The belts that drive our laser cutter's gantry turn round an idler at the front of each side. Design the stand under that idler. Positions are for the left side, in mm: x from the left wall, y from the front, z from the floor. The right side is its mirror image.

Two 40 mm frame tubes run fore and aft from y = 41.5, with tops at z = 800 and facing sides at x = 41.5 and 128. Each butts against a 40 mm post, whose top and facing side lie flush with its own from y = 1.5 to 41.5. The idler's fork and its tensioning block stand on a flat face at z = 840, held by M5 screws from above at x = 55 and 69, y = 22 and 46.

The belt's axis is at z = 855.6. Each of its two strands can pull rearward with 405 N. The gantry's carriage, with its underside at z = 836, comes forward to y = 112 and a few mm further as its buffer gives. Stay between y = 2 and 100, and above z = 772. 600 a year.

The stand bridges two frame tubes and raises the idler 40 mm above them. A short piece of rectangular tube does this without any fabrication: 80 x 60 mm with a 5 mm wall, 86.5 mm long, laid across the gap. Its lower 20 mm sits between the frame tubes and their front posts, and its ends are welded to both.

The two strands pull with 810 N together, so each upright wall takes 405 N. Over the 40 mm above the frame tubes that gives about 405 x 40 / 360 mm³ = 45 MPa, low for S235.

The 5 mm wall also holds six turns of an M5 thread, so the four screws need no nuts inside.

The holes are tapped through both the upper and the lower wall. Turned upside down, the stand then suits the right side, and one part covers both. It ends at y = 88, which leaves 24 mm to the carriage as that meets its buffer.

The model, in CadQuery:

```python
"""Idler stand."""

import cadquery as cq

T = 1.5  # the cabinet's sheet steel skin, outside the left frame tube
TUBE = 40
EDGE = T + TUBE / 2  # centre of the tubes that lie against the skins
RAIL_X = 148
Y_BELT_X = 62
Y_IDLER = 87
STAND_H = 60
STAND_WALL = 5
IDLER_STAND_W, IDLER_STAND_Y = 80, 48  # it ends 24 before the carriage when that meets its buffer
STAND_L = RAIL_X - EDGE - TUBE
STAND_X = (RAIL_X + EDGE) / 2
FORK_SCREWS = [(41, -7), (41, 7)]
TENSION_SCREWS = [(65, -7), (65, 7)]


def box_tube(length, width, height, wall):
    outside = cq.Workplane("XY").box(length, width, height).edges("|X").fillet(1.5 * wall)
    inside = cq.Workplane("XY").box(length, width - 2 * wall, height - 2 * wall).edges("|X").fillet(wall / 2)
    return outside.cut(inside)


def make_idler_stand():
    """Tapped through both walls, so that it serves the other side upside down.

    Its origin is the middle of the tube, which lies at x = 84.75, y = 48, z = 810 in the machine."""
    screws = (
        cq.Workplane("XY")
        .pushPoints([(Y_BELT_X - STAND_X + v, Y_IDLER - IDLER_STAND_Y - u) for u, v in FORK_SCREWS + TENSION_SCREWS])
        .circle(5 / 2)
        .extrude(STAND_H, both=True)
    )
    return box_tube(STAND_L, IDLER_STAND_W, STAND_H, STAND_WALL).cut(screws)


result = make_idler_stand()
```
